This plate closes a wiring well in the end cover of a vacuum robot's motor housing and carries the cable connection. The well is 38 mm across and evacuated; room air presses from outside. Take the well's axis and the cover's face as datum.

The cover has six M3 threads, 6 deep, on a 52 circle from 30°. Its edge is 33 from the axis. The connector is a weld-mount type in 304 with a 20 mm spigot, 8 long, and a 22 mm shell outside; it goes on the axis. A circuit board 36 across hangs 3 below the plate and must be earthed to it at radius 14, 155°.

A vent plug has to open the well for leak tests: M5, thread 7 long, head 9.5, with an O-ring of 5.5 x 1 under the head. Its place is yours. We build 300 a year.

The connector's shell is 304 and gets welded in, so the plate is 304 too: a disc 60 mm across, turned from bar and parted off. Its 8 mm thickness matches the connector's spigot and gives the vent plug its full thread.

Everything that opens into the well must lie inside the seal. The face groove starts at 42 mm and is 2 wide and 1.15 deep for a 1.5 mm cord, which ends it at 46, clear of the screw holes on 52. The vent plug then has to fit between the shell at radius 11 and the groove at 21. At 17.5 its head clears the shell by 1.75 mm. A recess of 8 x 0.75 mm holds its O-ring.

Air presses the plate onto the cover with at most 0.1 x π/4 x 46² = 166 N on the sealed area; the six M3 screws carry none of it and only have to squeeze the cord. Their heads sink 3.2 mm. The earth thread, M2.5, is blind, so it adds no leak.

The part in build123d (millimetres):

```python
"""Terminal plate. Closes the wiring well; it carries the receptacle, the evacuation plug and the earth screw."""

import math
from collections import namedtuple
from build123d import *

Groove = namedtuple("Groove", "width depth")
Screws = namedtuple("Screws", "standard d length places thread_depth vented", defaults=[0, False])
Seal = namedtuple("Seal", "bore cord")
EDGE = 0.5
RING_EDGE = 0.2
CAP_SCREW = "ISO4762"
PITCH = {2: 0.4, 2.5: 0.45, 3: 0.5, 4: 0.7, 5: 0.8}
CLEARANCE = {2: 2.4, 2.5: 2.9, 3: 3.4, 4: 4.5, 5: 5.5}
COUNTERBORE = {2.5: 5, 3: 6, 4: 7.5, 5: 9.5}
HEAD_SINK = {3: 3.2, 5: 5.5}  # counterbores that bring a cap screw's head under the face
GLAND = {1: Groove(1.4, 0.75), 1.5: Groove(2, 1.15), 2: Groove(2.7, 1.5), 5: Groove(6.5, 3.8)}  # by O-ring cord: squeezed 23 to 25%
PLATE_D = 60
PLATE_T = 8
PLATE_CIRCLE, PLATE_SEAL = 52, Seal(42, 1.5)
RECEPTACLE_SPIGOT_D = 20
EARTH_R = 14
EARTH_ANGLE = 155
PLUG_AT = (17.5, 0)
PLUG_THREAD = 5
PLUG_SEAL, PLUG_GLAND_D = Seal(5.5, 1), 8


def polar(r, angle):
    return r * math.cos(math.radians(angle)), r * math.sin(math.radians(angle))


def circle(d, count, first=0):
    return [polar(d / 2, first + 360 * k / count) for k in range(count)]


EARTH_SCREW = Screws(CAP_SCREW, 2.5, 8, [polar(EARTH_R, EARTH_ANGLE)], thread_depth=4.5)
PLATE_SCREWS = Screws(CAP_SCREW, 3, 10, circle(PLATE_CIRCLE, count=6, first=30), thread_depth=6)
DOWNWARD = (Align.CENTER, Align.CENTER, Align.MAX)
FLIP = Rot(180, 0, 0)


def level(z):
    """A face that looks up."""
    return Pos(0, 0, z)


def underside(z):
    """A face that looks down."""
    return Pos(0, 0, z) * FLIP


def on(face, points):
    return [Pos(point) * face for point in points]


def half_section(*corners):
    """The half section of a turned piece from its corners (diameter, z) or (diameter, z, chamfer)."""
    spots = [Vector(c[0] / 2, c[1]) for c in corners]
    points = []
    for k, (corner, spot) in enumerate(zip(corners, spots)):
        neighbours = spots[k - 1], spots[(k + 1) % len(spots)]
        points += [spot + (n - spot).normalized() * corner[2] for n in neighbours] if len(corner) == 3 else [spot]
    with BuildSketch(Plane.XZ) as section:
        Polygon(*points, align=None)
    return section.sketch


def drilled(face, points, d, depth):
    with Locations(*on(face, points)):
        Cylinder(d / 2, depth, align=DOWNWARD, mode=Mode.SUBTRACT)


def tapped(face, screws):
    """Blind threads, with the tap drill three pitches deeper."""
    drilled(face, screws.places, screws.d, screws.thread_depth)
    drilled(face, screws.places, screws.d - PITCH[screws.d], screws.thread_depth + 3 * PITCH[screws.d])


def cleared(face, screws, depth):
    drilled(face, screws.places, CLEARANCE[screws.d], depth)


def counterbored(face, screws, depth, head_depth=None):
    cleared(face, screws, depth)
    drilled(face, screws.places, COUNTERBORE[screws.d], head_depth or HEAD_SINK[screws.d])


def ring_groove(face, bore, size):
    with BuildSketch(Plane(face)) as groove:
        Circle(bore / 2 + size.width)
        Circle(bore / 2, mode=Mode.SUBTRACT)
    extrude(groove.sketch, -size.depth, mode=Mode.SUBTRACT)


def face_groove(face, seal):
    ring_groove(face, seal.bore, GLAND[seal.cord])


top = level(PLATE_T)
with BuildPart() as plate:
    revolve(half_section((RECEPTACLE_SPIGOT_D, 0), (PLATE_D, 0, EDGE), (PLATE_D, PLATE_T, EDGE), (RECEPTACLE_SPIGOT_D, PLATE_T, RING_EDGE)), Axis.Z)
    face_groove(underside(0), PLATE_SEAL)
    counterbored(top, PLATE_SCREWS, PLATE_T)
    tapped(underside(0), EARTH_SCREW)
    drilled(top, [PLUG_AT], PLUG_THREAD, PLATE_T)
    drilled(top, [PLUG_AT], PLUG_GLAND_D, GLAND[PLUG_SEAL.cord].depth)

result = plate.part
```
